Two thermocouples watch the outside of each chamber of our vacuum oven, on the stainless roof and on the stainless backing bar of a floor heater. Each needs a guide that holds it on the hot metal and lets it be changed from the left side.

The probe is a 3 mm sheath, 200 mm long from the guide's mouth to its tip, with an M4 thread 8 mm long at the mouth. Its tip must lie 93 mm inside the plane of the chamber's left wall. Over that wall lie 90 mm of blanket and then 77 mm of space to the side cover. The probe's head, 16 mm long, and its lead's bend must fit there.

On the roof, the guide lies in a gap 16 mm wide between a heater's bar and a rib. There is no vacuum there, and up to 320 °C. 900 a year.

The probe needs a straight sleeve from the hot metal to the outside of the blanket. A length of 304 instrument tube does that. It stands 320 °C without a coating, and it can be welded to the stainless roof and backing bar, which brings the heat to the probe.

The tube is 6.35 mm outside with a 1.5 mm wall. Its 3.35 mm bore lets the 3 mm sheath slide in, and is also almost exactly the core size for M4. The mouth is therefore simply tapped, 10 mm deep, and needs no separate fitting. 

It is 210 mm long, so the probe's tip ends 10 mm inside it and is covered all round. The mouth stands 17 mm out of the blanket, where a spanner reaches it, and 44 mm remain beyond the probe's head for the lead.

The inner end stays open, because no vacuum has to be sealed there.

CAD program (build123d, mm):

```python
"""Thermowell. Led out through the blanket to the left; its mouth at z = 0 is tapped M4. One is welded on the chamber's roof itself,
behind the front heater; the other on the backing bar of the floor's front heater, the hottest place."""

from build123d import *

WELL_D = 6.35
WELL_WALL = 1.5
WELL_L = 210
WELL_THREAD = 10
X, Y, Z = Vector(1, 0, 0), Vector(0, 1, 0), Vector(0, 0, 1)
CUT = Mode.SUBTRACT
ORIGIN = [(0, 0)]


def discs(d, places=ORIGIN):
    with BuildSketch() as shape:
        with Locations(*places):
            Circle(d / 2)
    return shape.sketch


def across(axis, level):
    """The sketch plane across an axis: (y, z) across x, (x, z) across y, (x, y) across z."""
    return {"x": Plane.YZ.offset(level), "y": Plane.XZ.offset(-level), "z": Plane.XY.offset(level)}[axis]


def prism(sketch, axis, span, mode=Mode.ADD):
    extrude(across(axis, min(span)) * sketch, max(span) - min(span), dir={"x": X, "y": Y, "z": Z}[axis], mode=mode)


def drill(d, axis, span, places=ORIGIN):
    prism(discs(d, places), axis, span, CUT)


with BuildPart() as part:
    prism(discs(WELL_D) - discs(WELL_D - 2 * WELL_WALL), "z", (-WELL_L, 0))
    drill(4, "z", (-WELL_THREAD, 0))

result = part.part
```
